Our 250 kg chain hoist hangs from a push trolley with four wheels. Please design the stub axle that carries one of them.

Measure from the inner face of the trolley's side plate, which is 8 mm of S235 steel with a 20 mm hole for the axle. The wheel runs on one 6202 ball bearing (15 x 35 x 11 mm), which lies 10 to 21 mm from that face. It must not creep along the axle, and it has to be replaceable. Only its inner ring, 21 mm across, may be touched. From 1.5 to 10 mm the wheel's 29 mm bore turns round the axle, and the wheel ends at 26 mm; the axle stays inside it. Outside, it stays flush with the plate.

With the hoist at its pull limit, 1.6 times the load, one wheel puts 1,300 N on the middle of its bearing. The trolley works in dust and jets of water. We need 8,000 axles a year, and they stay in their plates for good.

The axle is a short cantilever: 1,300 N acts 15.5 mm from the plate. I turn it from S355 bar, which welds well to the S235 plate, and weld it in. The two are then painted together, with the axle masked from the bearing's shoulder to its free end, since paint on the seat or in the groove would keep bearing and circlip off. Once wheel and circlip are on, the bare end is sprayed too, or it would rust in the jets of water.

A 19.9 mm spigot, 8 mm long, fills the plate's hole and ends flush. It is the weakest section, even without help from the weld: 1,300 x 15.5 / 774 mm³ = 26 N/mm², far below the 345 at which S355 bar of this thickness yields.

Next to the plate a 25 mm collar stops the axle in its hole and stays 2 mm clear of the wheel's bore all round. Its last millimetre steps down to 20 mm, so that it touches only the bearing's inner ring. The seat is 15 mm across and 11 mm long. A groove of 14.3 x 1.1 mm behind it takes a DIN 471 circlip, which comes off when the bearing is changed. The end, at 24 mm, stays inside the wheel, and its 0.8 mm chamfer leads the bearing on.

The model, in build123d:

```python
"""Axle. Welded flush into the side plate, whose inner face is z = 0; seat for bearing 6202, groove DIN 471."""

from build123d import *

PLATE_T = 8
PLATE_Y = 88
AXLE_SPIGOT = 20
WHEEL_BEARING_Y = 78


def outline(corners):
    """A polygon of (u, v) or (u, v, corner radius)."""
    points = [c[:2] for c in corners]
    if sum(a[0] * b[1] - b[0] * a[1] for a, b in zip(points, points[1:] + points[:1])) < 0:
        points.reverse()
    with BuildSketch() as flat:
        Polygon(*points, align=None)
        for u, v, *radius in corners:
            if radius and radius[0]:
                fillet(flat.vertices().sort_by_distance((u, v, 0))[0], radius[0])
    return flat.sketch


def turn(*profile, mode=Mode.ADD):
    """Revolves a profile of (diameter, z) or (diameter, z, corner radius) about z."""
    revolve(Plane.XZ * outline([(d / 2, *rest) for d, *rest in profile]), Axis.Z, mode=mode)


def shaft(start, *steps, bore=0, edge=0.5, mouth=0, reliefs=(), leads=()):
    """Turns steps of (diameter, end), with both ends chamfered; the shoulders at reliefs get an undercut DIN 509 E, those at leads a lead-in."""
    (first, _), (last, end) = steps[0], steps[-1]
    profile = [(bore, start + mouth), (bore + 2 * mouth, start), (first - 2 * edge, start), (first, start + edge)]
    for (before, z), (after, _) in zip(steps, steps[1:]):
        small, large, way = min(before, after), max(before, after), 1 if after > before else -1
        root = [(small, z - 2 * way), (small - 0.4, z - 1.2 * way), (small - 0.4, z, 0.4)] if z in reliefs else [(small, z)]
        rim = [(large - 0.8, z), (large, z + 1.1 * way)] if z in leads else [(large, z)]
        profile += (root + rim)[::way]
    profile += [(last, end - edge), (last - 2 * edge, end), (bore + 2 * mouth, end), (bore, end - mouth)]
    turn(*dict.fromkeys(profile))


seat = PLATE_Y - WHEEL_BEARING_Y
with BuildPart() as part:
    shaft(-PLATE_T, (AXLE_SPIGOT - 0.1, 0), (25, seat - 1), (20, seat), (15, seat + 11), (14.3, seat + 12.1), (15, seat + 14), edge=0.8)

result = part.part
```
